Design the roof of a drone's cargo pod. The whole pod hangs from it: a stiff frame on the roof runs on the aircraft's rails. Origin: middle of the pod at the tub's brim, X forward, Z up.

- Tub: brim 1 mm thick, a rounded oblong 576 × 304 mm (superellipse, exponent 4.2).
- Frame: 300 × 194 mm, 203 mm wide over its screw bosses, centred at X = 26, underside at Z = 20 mm. It can take 2.9 mm thread-forming screws from below at X = -109, -29, 51 and 131, Y = ±97.5.
- Loading mouth: 256 × 142 mm with 20 mm corners, centred at X = 26. A foam well is bonded beneath it, 8 mm wider all round.
- The landing legs leave 318 mm of width.

On landing, pod and cargo pull with 253 N. Rain must not enter at the brim. Sun, rain and disinfectant wipes are daily life. 100 a year, on a modest tool.

A large shallow cover, 100 a year, is drawn hot over a raised tool. ASA stands the sun. The wall is 1.3 mm.

The roof rests on the tub's brim, and its eaves hang 9 mm below it, so rain drips off outside the joint. Between eaves and tub, 1.2 mm is left for adhesive at the brim and about 2.2 mm at the lower edge. Over the eaves the roof is 582 × 310 mm, which passes the legs with 4 mm each side. The eaves lean by nearly 3° so that it leaves the tool.

The crown rises to a flat at Z = 20 for the frame. The mouth is routed, and eight 3.4 mm holes are drilled in a jig. The landing load is 32 N a screw. A 5.5 mm head pulling through 1.3 mm shears 22 mm², about 1.4 MPa.

The model, in FreeCAD:

```python
"""Pod top. The tub's brim lies at Z = 250 here, so heights are 250 mm more than in the brief."""

import math

import FreeCAD as App
import Part
from FreeCAD import Vector

M3_CLEAR = 3.4
DRAFT = 3
FLARE = math.tan(math.radians(DRAFT))
BOND = 0.1
POD_X = -26
POD_TOP = 270
POD_FULLNESS = 4.2
TOP_WALL = 1.3
EAVES_R = 2.2
POD_BRIM = (288, 152, 250, 250)
EAVES_Z = POD_BRIM[2] + BOND + TOP_WALL  # the top rests on the brim, and its eaves lap over the tub
POD_EAVES = [(291, 155, 241, 241), (290.5, 154.5, EAVES_Z, EAVES_Z)]
POD_ROOF = [(286, 150, EAVES_Z, EAVES_Z), (281, 146, 258, 258), (271, 138, 266, 266), (255, 124, POD_TOP, POD_TOP)]
MOUTH = (256, 142, 20)
RIM_SCREWS = [(x, y) for x in (-135, -55, 25, 105) for y in (-97.5, 97.5)]


def polar(r, angle):
    return r * math.cos(math.radians(angle)), r * math.sin(math.radians(angle))


def shifted(spots, dx=0, dy=0):
    return [(x + dx, y + dy) for x, y in spots]


def posts(spots, d, z0, z1):
    """Upright bosses or holes."""
    return [Part.makeCylinder(d / 2, z1 - z0, Vector(x, y, z0)) for x, y in spots]


def block(xs, ys, zs, r):
    """A pad or pocket between limits, with upright corners of radius r."""
    box = Part.makeBox(xs[1] - xs[0], ys[1] - ys[0], zs[1] - zs[0], Vector(xs[0], ys[0], zs[0]))
    return box.makeFillet(r, [e for e in box.Edges if e.BoundBox.ZLength > 1])


def about(width, middle=0):
    return middle - width / 2, middle + width / 2


def skin(*bands):
    """A solid from bands of sections: smooth within a band, creased where two bands meet."""
    lofts = [Part.makeLoft(band, True, len(band) == 2, False, 8) for band in bands]
    return lofts[0].multiFuse(lofts[1:]).Solids[0]


def pod_ring(row, inset=0, rise=0):
    """A full ellipse round the pod; its height runs from that at the ends to that at mid side."""
    a, b, z_end, z_side = row
    points = []
    for k in range(40):
        c, s = polar(1, 180 + 9 * k)
        f = (abs(c) ** POD_FULLNESS + abs(s) ** POD_FULLNESS) ** (-1 / POD_FULLNESS)
        z = z_side + (z_end - z_side) * math.sin(f * c * math.pi / 2) ** 2 + rise
        points.append(Vector((a - inset) * f * c, (b - inset) * f * s, z))
    curve = Part.BSplineCurve()
    curve.interpolate(Points=points, PeriodicFlag=True, Parameters=[float(k) for k in range(41)])
    return Part.Wire([curve.toShape()])


def roof_body(wall=0, past=0):
    """The pod top's outside, or the room behind a wall; past carries it on below the eaves."""
    eaves = [pod_ring(POD_EAVES[0], wall - past * FLARE, -past), pod_ring(POD_EAVES[1], wall, -wall)]
    roof = [pod_ring(row, wall * side, -wall * down) for row, (side, down) in zip(POD_ROOF, ((0.65, 1), (0.85, 0.65), (0.5, 0.9), (0.15, 1)))]
    body = skin(eaves, roof)
    if wall:
        return body
    # the longest edge is the lower rim, the next one the outer edge of the eaves
    return body.makeFillet(EAVES_R, [sorted(body.Edges, key=lambda e: e.Length)[-2]])


def mouth(z0, z1, dx=0):
    return block(about(MOUTH[0], dx), about(MOUTH[1]), (z0, z1), MOUTH[2])


result = roof_body().cut(roof_body(TOP_WALL, 0.5))
result = result.cut(mouth(POD_TOP - 3, POD_TOP + 1, dx=-POD_X))
for hole in posts(shifted(RIM_SCREWS, -POD_X), M3_CLEAR, POD_TOP - 3, POD_TOP + 1):
    result = result.cut(hole)

Part.show(result)
```
